- Two of these squeeze a bar on a doubled woven strap, at each end of a snare drum's wires.
- Stack under the head: bar 3 mm thick with 4.5 mm holes, then the strap, pressed to 0.75 mm, then a zinc casting with an M4 thread 8.5 mm deep.
- The player must be able to undo it with a standard drum key, which has a 5 mm square socket.
- The strap pulls with 60 N and must not slip.
- It is undone whenever wires are changed, and is open to sweat.
- Four to a drum: 12,000 a year.

If friction is 0.2 on the strap's two outer faces, 60 N needs 60 / 0.4 = 150 N of squeeze, or 75 N a screw. M4 gives that with a light turn of the key, so thread life in the zinc matters more than strength.

The screw is 11 mm long under its collar. Less 3 mm of bar and 0.75 mm of strap, 7.25 mm enters the casting: 1.8 diameters of thread, and still short of the bottom.

The head is a 5 mm square, 7 mm high, with its corners cut back to 6.4 mm. Below it a 7.5 mm collar bears on the bar 1.5 mm wide round the hole. The thread starts 1.5 mm under the collar, inside the bar's thickness.

Cold heading with a rolled thread suits 12,000 a year, but the wire must be thicker than the shank. Collar and square hold about 270 mm³: 5.4 diameters of 4 mm wire, where two blows upset about 4.5. Of 4.5 mm wire they take 3.8 diameters; the shank is then extruded to 4 mm, and to about 3.5 mm where the thread is rolled. Chrome keeps off sweat.

The model, in FreeCAD:

```python
"""Clamp screw."""

import FreeCAD as App
import Part
from FreeCAD import Vector

M4 = (4, 0.7)
KEY_AF, KEY_D, KEY_L = 5, 6.4, 7  # square for a standard drum key
CLAMP_SCREW_L = 11
CLAMP_COLLAR = (7.5, 2.5)


def turned(*outline):
    """A round body from its half section (r, z)."""
    points = [Vector(r, 0, z) for r, z in outline]
    section = Part.Face(Part.makePolygon(points + points[:1]))
    return section.revolve(Vector(0, 0, 0), Vector(0, 0, 1), 360)


def key_outline(shank, length, collar):
    """Half section of a drum-key screw before its square is formed."""
    r, (d, h) = shank / 2, collar
    return [(0, -length), (r - 0.4, -length), (r, 0.4 - length), (r, 0), (d / 2, 0), (d / 2, h - 1), (d / 2 - 0.5, h - 0.3),
            (KEY_D / 2, h), (KEY_D / 2, h + KEY_L - 0.6), (KEY_D / 2 - 0.9, h + KEY_L), (0, h + KEY_L)]


thread = M4
length = CLAMP_SCREW_L
collar = CLAMP_COLLAR

square = Part.makeBox(KEY_AF, KEY_AF, KEY_L, Vector(-KEY_AF / 2, -KEY_AF / 2, collar[1]))
around_square = Part.makeCylinder(KEY_D, KEY_L, Vector(0, 0, collar[1])).cut(square)
screw = turned(*key_outline(thread[0], length, collar)).cut(around_square)

result = screw
Part.show(result)
```
